On the moving head of a pellet printer, air blows pellets of up to 5 mm through a hose, and this part must catch them, let the air out and drop them into the extruder. It mounts on the rear face of an aluminium block, where a 26 mm bore comes out, rising to the rear at 45 degrees. From the bore's centre on that face, M4 threads lie 25 mm to each side and 15 mm up and down. The hose, 22 mm outside and 16 mm inside, comes from the right. A rubber cuff of 22 mm bore joins it end to end to this part, and grips 20 mm of each under a clip. A dust filter with a 40 mm rubber neck goes on the left, and an M18 x 1 level sensor looks in from the left. A gearbox stands out 21.5 mm from the mounting face, from 78 to 129 mm above the bore. The block gets to about 50 °C. Forty a year.

Slope, sieve, air dome and three connections in one hollow body would need a costly mould, so at 40 a year I print it in PA12 powder, with 3 mm walls. The nylon stands 50 °C.

The chamber is 26 mm wide, and its floor continues the bore's round at 45 degrees, so no pellet meets an edge. The hose spigot is 22 mm outside with the hose's own 16 mm bore, for the same reason.

Air leaves upward through 16 slits of 24 x 1.5 mm, too narrow for whole pellets. Above them a dome leads it to the filter's 40 mm spigot.

The level sensor sits low in the chamber, in a bonded brass bush, as a thread in nylon would wear. A 5 mm flange takes the four screws. Higher up, the front wall stands 25 mm from the mounting face and clears the gearbox by 3.5 mm.

The part in build123d (millimetres):

```python
"""Receiver. x runs to the right, y to the rear, z up; the bore's centre on the mounting face is at (0, 50, 293)."""

from build123d import *

X, Y, Z = Vector(1, 0, 0), Vector(0, 1, 0), Vector(0, 0, 1)
SIDES = (-1, 1)  # left, right
CLEAR = {3: 3.4, 4: 4.5, 5: 5.5, 6: 6.6, 8: 9}
FEED_WAIST = 64
FEED_REAR = 50
INLET_D = 26
INLET_FLOOR = (0, 7, 250)
RECEIVER_WALL, RECEIVER_FLANGE = 3, 5
RECEIVER_W = INLET_D + 2 * RECEIVER_WALL
RECEIVER_OUT = ((50, 270), (130, 350), (130, 430), (75, 430), (75, 365), (66, 356), (66, 332), (50, 316))
RECEIVER_IN = ((50, 293), (127, 370), (127, 381), (78, 381), (78, 364), (69, 355), (69, 330.5), (50, 311.5))  # above the inlet's axis; the floor is the inlet's own round
VENT_SLIT, VENT_SLITS, VENT_PITCH = (24, 1.5), 16, 3  # the sieve that holds the pellets back, under the air's dome
VENT_AT = (105, 407)
VENT_D = 40
VENT_NECK = 20
RECEIVER_SCREWS = [(25 * s, z) for s in SIDES for z in (278, 308)]
HOSE_AT = (104, 364)
HOSE_BORE = 16
HOSE_SPIGOT = 22
LEVEL_AT = (84, 340)
LEVEL_THREAD, LEVEL_BUSH_D, LEVEL_BUSH_L = 18, 21, 8  # sensor M18 x 1
HOSE_D = 22
LOW = (Align.CENTER, Align.CENTER, Align.MIN)
HIGH = (Align.CENTER, Align.CENTER, Align.MAX)
CUT = Mode.SUBTRACT


def at(point, way=Z, x=None):
    """The place at a point whose z points along way."""
    return Plane(origin=point, x_dir=x, z_dir=way).location


def block(xs, ys, zs, mode=Mode.ADD):
    with Locations((sum(xs) / 2, sum(ys) / 2, sum(zs) / 2)):
        Box(abs(xs[1] - xs[0]), abs(ys[1] - ys[0]), abs(zs[1] - zs[0]), mode=mode)


def about(size, middle=0):
    return middle - size / 2, middle + size / 2


def boss(points, way, d, length, mode=Mode.ADD):
    with Locations(*[at(p, way) for p in points]):
        Cylinder(d / 2, length, align=LOW, mode=mode)


def drill(points, way, d, depth):
    boss(points, way, d, depth, CUT)


def outline(points, radius=0):
    """A flat face through the points, its corners rounded."""
    area = sum(a[0] * b[1] - a[1] * b[0] for a, b in zip(points, [*points[1:], points[0]]))
    face = Face(Wire.make_polygon([Vector(*p) for p in (points if area > 0 else points[::-1])]))
    return face.fillet_2d(radius, face.vertices()) if radius else face


def prism(face, plane, span, mode=Mode.ADD):
    """A face drawn on a plane, extruded between two distances from it."""
    extrude(plane.offset(span[0]) * face, amount=span[1] - span[0], dir=plane.z_dir, mode=mode)


side, top, (back, ceiling), near = RECEIVER_W / 2, RECEIVER_OUT[2][1], RECEIVER_IN[2], RECEIVER_IN[3][0]
with BuildPart() as gutter:
    boss([INLET_FLOOR], Y + Z, INLET_D, 2 * back)
    block(about(RECEIVER_W), (0, back), (0, ceiling), Mode.INTERSECT)
with BuildPart() as receiver:
    prism(outline(RECEIVER_OUT), Plane.YZ, about(RECEIVER_W))
    block(about(FEED_WAIST), (FEED_REAR, FEED_REAR + RECEIVER_FLANGE), (RECEIVER_OUT[0][1], RECEIVER_OUT[-1][1]))
    boss([(side, *HOSE_AT)], X, HOSE_D, HOSE_SPIGOT)
    boss([(-side, *LEVEL_AT)], -X, LEVEL_BUSH_D + 5, LEVEL_BUSH_L)
    prism(outline(RECEIVER_IN), Plane.YZ, about(INLET_D), CUT)
    add(gutter.part, mode=CUT)
    drill([(0, *HOSE_AT)], X, HOSE_BORE, side + HOSE_SPIGOT)
    drill([(0, *LEVEL_AT)], -X, LEVEL_THREAD + 0.5, side)
    drill([(-side, *LEVEL_AT)], -X, LEVEL_BUSH_D + 0.1, LEVEL_BUSH_L)
    drill([(x, FEED_REAR, z) for x, z in RECEIVER_SCREWS], Y, CLEAR[4], RECEIVER_FLANGE)
    boss([(-side, *VENT_AT)], -X, VENT_D, VENT_NECK)
    block(about(INLET_D), (near, back), (ceiling + RECEIVER_WALL, top - RECEIVER_WALL), CUT)
    drill([(0, *VENT_AT)], -X, VENT_D - 2 * RECEIVER_WALL, side + VENT_NECK)
    with Locations((0, (near + back) / 2, ceiling + RECEIVER_WALL)):
        with GridLocations(1, VENT_PITCH, 1, VENT_SLITS):
            Box(*VENT_SLIT, RECEIVER_WALL, align=HIGH, mode=CUT)

result = receiver.part
```
